- Rotor sheet of a hybrid stepper with 1.8° steps. Two cores hold 24 each, so 480,000 are needed a year. Each core's 25th sheet, on the side away from the magnet, is another part: it is pierced where this one has pegs, so that it takes the last pegs, ends the core flat and parts it from the next in the die.
- Shaft: 10.03 mm seat with one flat, 4.44 mm from the axis; the sheets are pressed on.
- Both cores are built from this one sheet. The second is turned over on the same flat, and its teeth must then stand half a tooth pitch from the first core's.
- Stator: 36 mm bore, two phases, teeth about 0.9 mm wide at 7.2° pitch. The smaller the gap the better, down to 0.08 mm.
- A ring magnet, 33 mm across, lies against one face of each core.
- The cores together pass up to 1.2 N m.
- Sheets must hold together as a core before they meet the shaft.

Steps of 1.8° in two phases need 50 teeth. They are about 0.9 mm wide with gaps 1.35 wide and, once ground, 0.9 deep, matching the stator's. The outside is ground to 35.84 mm on the assembled rotor, because a punched edge would not hold a 0.08 mm gap. The sheet is therefore punched at 36.04 mm, which leaves the wheel 0.1 mm a side: a rotor of sheets punched at the ground size would clean up below 35.84 mm, and its gap would be too wide. The roots of the tooth gaps are set from the ground size, so the gaps are 1 mm deep as punched. The end sheets are ground along with these, and their designer is asked for the same 36.04 mm outside.

The flat does the clocking. The nearest tooth gap lies 1.8° from the flat's centre line, a quarter pitch. Turned over, it lies 1.8° on the other side, so the second core stands 3.6° away: half a pitch, from a single die.

The sheet is 0.5 mm M400-50A from a progressive die. Bore and flat are 10 and 4.4 mm, so they grip the seat by 0.03 mm and the shaft's flat by 0.04 mm; play at the flat would let the cores turn off their half pitch. Five half-sheared pegs on a 12 mm radius, 0.25 high, press into the next sheet's pits and hold the core together.

The model, in CadQuery:

```python
"""Rotor lamination."""

import math
import cadquery as cq

PRESS = 0.02  # interference of a press fit
SHEET = 0.5
STATOR_BORE = 36
TOOTH_GAP, TOOTH_DEPTH = 1.35, 0.9  # leaves teeth of 0.4 of the pitch
LOCK_D, LOCK_H = 1.5, 0.25  # half-sheared interlocks
ROTOR_TEETH = 50
TOOTH_PITCH = 360 / ROTOR_TEETH
AIR_GAP = 0.08
ROTOR_D = STATOR_BORE - 2 * AIR_GAP  # ground on the assembled rotor
GRINDING_STOCK = 0.1  # a side
PUNCHED_D = ROTOR_D + 2 * GRINDING_STOCK
CORE_BORE = 10
CORE_FLAT = 4.4  # from the axis; it lies a quarter of a pitch off a tooth, so a core that is turned over stands half a pitch from the other
ROTOR_LOCKS, ROTOR_LOCK_R = 5, 12


def polar(r, angle):
    return r * math.cos(math.radians(angle)), r * math.sin(math.radians(angle))


CORE_LOCKS = [polar(ROTOR_LOCK_R, 360 / ROTOR_LOCKS * k) for k in range(ROTOR_LOCKS)]

half_flat = math.sqrt((CORE_BORE / 2) ** 2 - CORE_FLAT**2)
bore = (
    cq.Workplane("XY")
    .moveTo(CORE_FLAT, half_flat)
    .threePointArc((-CORE_BORE / 2, 0), (CORE_FLAT, -half_flat))
    .close()
    .extrude(SHEET)
)

# the tooth gaps are set from the ground size
gaps = (
    cq.Workplane("XY")
    .polarArray(ROTOR_D / 2, TOOTH_PITCH / 4, 360, ROTOR_TEETH)
    .slot2D(2 * TOOTH_DEPTH, TOOTH_GAP)
    .extrude(SHEET)
)

lock_pockets = cq.Workplane("XY").pushPoints(CORE_LOCKS).circle(LOCK_D / 2).extrude(LOCK_H)
lock_bosses = (
    cq.Workplane("XY", origin=(0, 0, SHEET))
    .pushPoints(CORE_LOCKS)
    .circle((LOCK_D + PRESS) / 2)
    .extrude(LOCK_H)
)

sheet = (
    cq.Workplane("XY")
    .circle(PUNCHED_D / 2)
    .extrude(SHEET)
    .cut(gaps)
    .cut(bore)
    .cut(lock_pockets)
    .union(lock_bosses)
)

result = sheet
```
